A leg's lift servo lies on its side under the hip of a walking robot. This part holds it there, on left and right legs alike.

Take the servo's centre at the underside of its lugs as the datum, in mm, with z toward the output and y toward the hip.
- The servo is 40.4 × 20 and reaches z = −26.7. Its lugs take four M3 screws on 49.5 × 10.
- The hip's flat flange lies at y = 14, from 5 to 27.5 along x. It has M2.5 nuts at x = 11 and 22, z = −7 and −19. On legs of the other side, all these x values are negative.
- The moving thigh passes behind the servo at z = −28.7.
- The servo stalls at 2.6 N m about z.
- 16 are needed a year.

One wall and two lug tabs are enough, folded from 2 mm 5052-H32. The wall's outer face meets the hip at y = 14. Inside, it leaves 2 mm beside the servo, which takes button heads 1.4 mm high.

The ten-hole grid is symmetrical about the servo's middle. Four holes at one end serve right legs and four at the other end left legs, so there is only one hand to make; the middle pair stays empty.

At stall the far lugs push with 2,600 / 49.5 = 53 N. At the nearest joining screws, 35.75 mm away, that can bend a net section 16.6 mm high and 2 thick to 170 MPa. The alloy yields at 160 to 190, so a full stall is this part's limit. In 1.5 mm sheet it would be 300.

The tabs stand 41 mm apart for the 40.4 mm case and are tapped M3. The wall stops at z = −26, clear of the thigh. Drilling and tapping follow the folding, in a jig.

The model, in CadQuery:

```python
"""Servo cradle. The lift servo's cradle, with a grid of holes in its wall."""

import cadquery as cq

THICK = 2
M3 = 3
CLEAR_M2_5 = 2.7
SERVO_WIDTH = 20
LUG_PITCH_X = 49.5
LUG_PITCH_Y = 10
CRADLE_LENGTH, CRADLE_FACE, CRADLE_GAP, CRADLE_BOTTOM = 55, 14, 41, -26
GRID_X, GRID_Y, GRID_ROWS, LEG_PLANE = 11, 12, 5, CRADLE_BOTTOM / 2
LUGS = [(i * LUG_PITCH_X / 2, j * LUG_PITCH_Y / 2) for i in (-1, 1) for j in (-1, 1)]


def cradle_blank():
    """A wall along the servo's +y side, with a tab under each lug; x = 0 is the servo's middle. The tabs are tapped for the lug screws"""
    outer_radius = 2 * THICK
    bend_y = CRADLE_FACE - outer_radius
    strip = (
        cq.Workplane("YZ")
        .moveTo(CRADLE_FACE, CRADLE_BOTTOM)
        .lineTo(CRADLE_FACE, -outer_radius)
        .tangentArcPoint((bend_y, 0), relative=False)
        .lineTo(-SERVO_WIDTH / 2, 0)
        .lineTo(-SERVO_WIDTH / 2, -THICK)
        .lineTo(bend_y, -THICK)
        .tangentArcPoint((CRADLE_FACE - THICK, -outer_radius), relative=False)
        .lineTo(CRADLE_FACE - THICK, CRADLE_BOTTOM)
        .close()
        .extrude(CRADLE_LENGTH / 2, both=True)
    )
    gap = (
        cq.Workplane("XY")
        .box(CRADLE_GAP, 2 * CRADLE_FACE, 2 * THICK, centered=(True, True, False))
        .translate((0, 0, -2 * THICK))
    )
    lug_holes = cq.Workplane("XY").pushPoints(LUGS).circle(M3 / 2).extrude(-THICK)
    return strip.cut(gap).cut(lug_holes)


hole = CLEAR_M2_5

grid_holes = (
    cq.Workplane("XZ", origin=(0, 0, LEG_PLANE))
    .rarray(GRID_X, GRID_Y, GRID_ROWS, 2)
    .circle(hole / 2)
    .extrude(-CRADLE_FACE)
)

result = cradle_blank().cut(grid_holes)
```
